A 40 W computer in a sealed housing has to be cooled by air in a duct beside it. Design the piece that stands in the air.

It mounts against a flat metal tray; take that face as datum. It reaches through an opening 128 mm long and 76 high, whose far rim lies 5 mm from the tray. Beyond it is the duct, 82 mm high and centred on the opening, with its far wall 61 mm from the tray. Air runs along the 128 mm side at 12 l/s and may carry dust and damp. Four M3 screws, with O-rings under their heads, come through the tray on a rectangle of 112 × 35 mm.

Keep the computer's plate within 20 K of the air. Quantity: 100 a year.

A finned 6063 profile, sawn to length, gives deep thin fins without milling them. At 124 × 72 mm it leaves 2 mm all round in the opening.

The base is 5 mm thick, so it ends level with the opening's rim and only the fins stand in the air. Eleven fins, 52 mm high, end 4 mm short of the far wall. They taper from 2 to 1.2 mm and offer 11 × 2 × 52 × 124 mm = 0.14 m². With 3,700 mm² left open the air passes at 3.3 m/s. At about 16 W/m²K that means 18 K for 40 W, still to be tested.

At 7 mm pitch the screw rows, 17.5 mm from the middle, fall exactly between fins. The threads can go right through the base, as the screws' O-rings keep the duct's damp out of the housing. Black anodising guards against damp.

CAD program (build123d, mm):

```python
"""Heat sink."""

from build123d import *

SINK_L = 124
SINK_W = 72
SINK_BASE = 5
FINS, FIN_H, FIN_T, FIN_TIP = 11, 52, 2, 1.2
SINK_SCREWS_X = 112
FIN_PITCH = (SINK_W - FIN_T) / (FINS - 1)
SINK_SCREWS = (SINK_SCREWS_X, 5 * FIN_PITCH)  # between the fins


def corners(width, height):
    return [(i * width / 2, k * height / 2) for k in (-1, 1) for i in (-1, 1)]


def sink_section():
    """The extruded section: across the base, and up the fins."""
    points = [(-SINK_W / 2, 0), (SINK_W / 2, 0)]
    for k in range(FINS):
        middle = (SINK_W - FIN_T) / 2 - k * FIN_PITCH
        points += [(middle + FIN_T / 2, SINK_BASE), (middle + FIN_TIP / 2, SINK_BASE + FIN_H), (middle - FIN_TIP / 2, SINK_BASE + FIN_H), (middle - FIN_T / 2, SINK_BASE)]
    return points


with BuildPart() as sink:
    with BuildSketch(Plane.YZ):
        Polygon(*sink_section(), align=None)
    extrude(amount=SINK_L / 2, both=True)
    with Locations(*corners(*SINK_SCREWS)):
        Hole(3 / 2)

result = sink.part
```
